Sliding vanes divide the first stage of an oil-sealed vacuum pump into chambers. Two identical ones work opposite each other in a steel rotor.

- Rotor: 84 mm in diameter, 1,450 rpm. Slots are 8 mm wide and 31 mm deep, open at both ends.
- Housing: grey iron, bore 100 mm, 95 mm long, its centre 8 mm from the rotor's. The vane follows the bore and seals along it, moving 16 mm each turn.
- Springs: two, 4.7 mm across, reach through the rotor from one vane to the other, 25 mm either side of mid-length. Each works at 58 to 60 mm between its seats.
- Pressure difference: at most 1.4 bar across the exposed part.
- Oil at 70 to 80 °C; cold starts at 10 °C. The vane must not jam between the end plates.
- Long life in continuous running; 6,000 a year.

Weight decides the material, because the vane's own mass presses it on the bore. In phenolic laminate it weighs about 30 g. With its centre 43 mm out, the rotor's turning gives 30 N and the bore's turning it back inward 6 N, so it presses with about 36 N. In steel it would be nearly six times that. Laminate also slides well in oil. The vanes are milled from sheet.

- **Height 30 mm.** This leaves 1 mm under the vane when it is in, and 14 mm in the slot when it is 16 mm out. At the slot's mouth 1.4 bar bends it to only about 1.7 MPa (17.9 N mm on 10.4 mm³, per mm of length).
- **Thickness 7.9 mm.** It has 0.1 mm of play in the slot.
- **Tip.** The vane leans up to 10° from square to the bore, so the tip is rounded to 4 mm.
- **Length 94.85 mm.** At 80 °C the laminate outgrows the iron by 0.09 mm, and 0.06 mm is left.
- **Spring holes.** They are 5 mm wide and 10 mm deep, which gives 58.6 to 60 mm between seats. They always end inside the slot, below the bent section.

CAD program (CadQuery, mm):

```python
"""First vane."""

import cadquery as cq

LENGTH = {1: 95, 2: 30}
VANE_T, VANE_H, VANE_HOLE, SPRING_HOLE = 8, {1: 30, 2: 25}, {1: 10, 2: 6.7}, 5
VANE_PLAY, VANE_L = 0.1, {1: LENGTH[1] - 0.15, 2: LENGTH[2] - 0.08}  # at 80 C the laminate outgrows the iron by 0.09%
VANE_SPRINGS = {1: (-25, 25), 2: (0,)}

stage = 1

height = VANE_H[stage]
rounded = cq.Workplane("YZ").slot2D(2 * height, VANE_T, 90).extrude(VANE_L[stage] / 2, both=True)
holes = (
    cq.Workplane("XY")
    .pushPoints([(x, 0) for x in VANE_SPRINGS[stage]])
    .circle(SPRING_HOLE / 2)
    .extrude(VANE_HOLE[stage])
)
piece = (
    cq.Workplane("XY")
    .box(VANE_L[stage], VANE_T - VANE_PLAY, height, centered=(True, True, False))
    .intersect(rounded)
    .cut(holes)
)

result = piece
```
